- Main frame plate of a small plant-carrying robot; 5 a year. Datum: centre of its underside, x along the axle, y rearward, mm.
- Wheels 66 × 26, centred at x ±59.5, axle 11 below.
- Two gearboxes bear on the underside, x ±22 to ±40, y −11 to 26. Each hangs between two straps, 3 × 12, which pass up through the plate at x ±20.5 and ±41.5, y 20. Nuts on the inner straps stand up to 1 above the underside and need a spanner.
- M3 screws: pillars on radius 65 at 49, 66, 114 and 220°; caster 30 × 24 about (0, −50); cell holder 58 × 24 about (0, −40); arm mount (±9, −7.5), by 2.9 tapping screws.
- The arm mount lies against the underside, within x ±12, y −32.5 to 12.5, and covers the post at (2, 1). The rear caster's arm stops against the underside at y 67, x ±15.5.
- Board posts at (2, 1), (28, 1), (30, 14.5), (−6, 31), (−3, 40.5), (35, 40.5); screw heads underneath 6 across, 1.3 high.
- Motor leads rise at the rim, at 58 and 122°.
- A hand's 100 N arrives through the pillars.

The plate joins many parts at flat faces, so it is laser-cut from clear acrylic, which also shows the drive below. It is 4 mm thick: I estimate 29 MPa under the hand's load, still to be tested, and acrylic breaks at about 65.

The disc is 140 mm across, which leaves 3.3 mm outside the pillar holes. Cut-outs 74 mm long narrow it to 86 mm between the wheels, 3.5 mm clear of each tyre's inner face. Their inner corners have a 5 mm radius, since a sharp corner would start a crack.

The strap slots have 0.2 mm play; the outer ones are open to the cut-outs. Each inner slot opens into an 11 × 15 mm window, because the upper nut stands higher than the underside and a spanner must reach it.

Sharp corners in the inner slots, at x ±22.1, y 13.9 and 26.1, or in the windows, at x ±19, y 12.5 and 27.5, could start a crack under the hand's load. Relief holes, 1.2 mm in radius and centred at x ±21.25, therefore round the inner slots' corners, and those window corners have a 1 mm radius.

The gearboxes and the arm mount bear on the underside, so the post screws must not stand proud. Six recesses, 6.5 mm across and 1.5 deep, are milled for their heads after cutting. Two 4 mm notches in the rim take the motor leads.

The part in CadQuery (millimetres):

```python
"""Lower deck."""

import math
import cadquery as cq

SHEET = 3
DECK_D = 140
DECK_T = 4  # a hand's 100 N stresses it to an estimated 29 MPa, and the plant to 2
WAIST, WHEEL_GAP, EAR_R, WAIST_R = 86, 74, 4, 5
M3_HOLE = 3.4
RECESS_D = 6.5
RECESS_DEPTH = 1.5
PILLAR_R = 65
PILLAR_ANGLES = (49, 66, 114, 220)  # none at the front right, which leaves the cells easy to reach
SPARE_HOLE_ANGLES = (131, 270, 310, 320)  # spare holes in the lower deck, on the pillars' circle
NOTCH_W, NOTCH_R, NOTCH_ANGLE = 4, 67.5, 58  # each motor's leads rise through a notch in the rim
BOX_W = 18
MOUNT_X = 20
MOTOR_X = WAIST / 2 - SHEET - BOX_W / 2
BRACKET_W = 12
SLOT_PLAY = 0.2
RELIEF_R = 1.2  # in two corners of each slot, on the gearbox's side
NUT_WINDOW_L, NUT_WINDOW_W, NUT_WINDOW_R = 11, 15, 6  # room for the upper nut and its spanner
CASTER_Y = 50
PLATE_HOLES = (30, 24)
ARM_Y = -18
PIVOT_L = 12
CHEEK_T = 6
MOUNT_SCREW_Y = 10.5
HOLDER_Y = -40
HOLDER_SCREWS = (58, 24)  # plain holes for the cell holder's screws
CONTROLLER_AT = (10, 13)
CONTROLLER_HOLES = [(-8, -12), (18, -12), (-16, 18), (20, 1.5)]
DRIVER_AT = (16, 46)
DRIVER_HOLES = [(-19, -5.5), (19, -5.5)]


def polar(radius, angle):
    return radius * math.cos(math.radians(angle)), radius * math.sin(math.radians(angle))


def corners(size, x=0, y=0):
    return [(x + i * size[0] / 2, y + j * size[1] / 2) for j in (-1, 1) for i in (-1, 1)]


def shifted(points, by):
    return [(x + by[0], y + by[1]) for x, y in points]


PILLARS = [polar(PILLAR_R, a) for a in PILLAR_ANGLES]
FRONT_BOLTS = corners(PLATE_HOLES, y=-CASTER_Y)
MOUNT_SCREWS = [(side * (PIVOT_L + CHEEK_T) / 2, MOUNT_SCREW_Y) for side in (1, -1)]
MOUNT_BOLTS = shifted(MOUNT_SCREWS, (0, ARM_Y))
HOLDER_BOLTS = corners(HOLDER_SCREWS, y=HOLDER_Y)
BOARD_BOLTS = shifted(CONTROLLER_HOLES, CONTROLLER_AT) + shifted(DRIVER_HOLES, DRIVER_AT)
BRACKET_XS = [side * (MOTOR_X + way * (BOX_W + SHEET) / 2) for side in (1, -1) for way in (1, -1)]

deck = (
    cq.Workplane("XY")
    .circle(DECK_D / 2)
    .extrude(DECK_T)
    .pushPoints([(WAIST, 0), (-WAIST, 0)])
    .rect(WAIST, WHEEL_GAP)
    .cutBlind(DECK_T)
)
deck = deck.edges("|Z").filter(lambda e: abs(e.Center().x) > WAIST / 2 + 1).fillet(EAR_R)
deck = deck.edges("|Z").filter(lambda e: abs(abs(e.Center().x) - WAIST / 2) < 0.01).fillet(WAIST_R)

window = (
    cq.Workplane("XY")
    .center(BRACKET_XS[1] - (SHEET + NUT_WINDOW_L) / 2, MOUNT_X)
    .rect(NUT_WINDOW_L, NUT_WINDOW_W)
    .extrude(DECK_T)
    .edges("|Z and <X")
    .fillet(NUT_WINDOW_R)
    # The windows' corners beside the slots
    .edges("|Z and >X")
    .fillet(1)
)
deck = deck.cut(window).cut(window.mirror("YZ"))

inset = RELIEF_R / math.sqrt(2)
relief_y = (BRACKET_W + SLOT_PLAY) / 2 - inset
reliefs = [
    (x - way * math.copysign((SHEET + SLOT_PLAY) / 2 - inset, x), MOUNT_X + j * relief_y)
    for x, way in zip(BRACKET_XS, (1, -1, 1, -1))
    for j in (-1, 1)
]
spare = [polar(PILLAR_R, a) for a in SPARE_HOLE_ANGLES]
deck = (
    deck.pushPoints([(x, MOUNT_X) for x in BRACKET_XS])
    .rect(SHEET + SLOT_PLAY, BRACKET_W + SLOT_PLAY)
    .cutBlind(DECK_T)
    .pushPoints(reliefs)
    .circle(RELIEF_R)
    .cutBlind(DECK_T)
    .pushPoints(PILLARS + FRONT_BOLTS + MOUNT_BOLTS + HOLDER_BOLTS + BOARD_BOLTS + spare)
    .circle(M3_HOLE / 2)
    .cutBlind(DECK_T)
)

for angle in (NOTCH_ANGLE, 180 - NOTCH_ANGLE):
    rim = polar(DECK_D / 2, angle)
    deck = (
        deck.pushPoints([rim])
        .slot2D(DECK_D - 2 * NOTCH_R + NOTCH_W, NOTCH_W, angle)
        .cutBlind(DECK_T)
        .edges("|Z")
        .filter(lambda e: math.dist((e.Center().x, e.Center().y), rim) < NOTCH_W / 2 + 0.1)
        .fillet(1)
    )

# The standoffs' screws lie in flat recesses, since the gearboxes bear on this face
deck = deck.pushPoints(BOARD_BOLTS).circle(RECESS_D / 2).cutBlind(RECESS_DEPTH)

result = deck
```
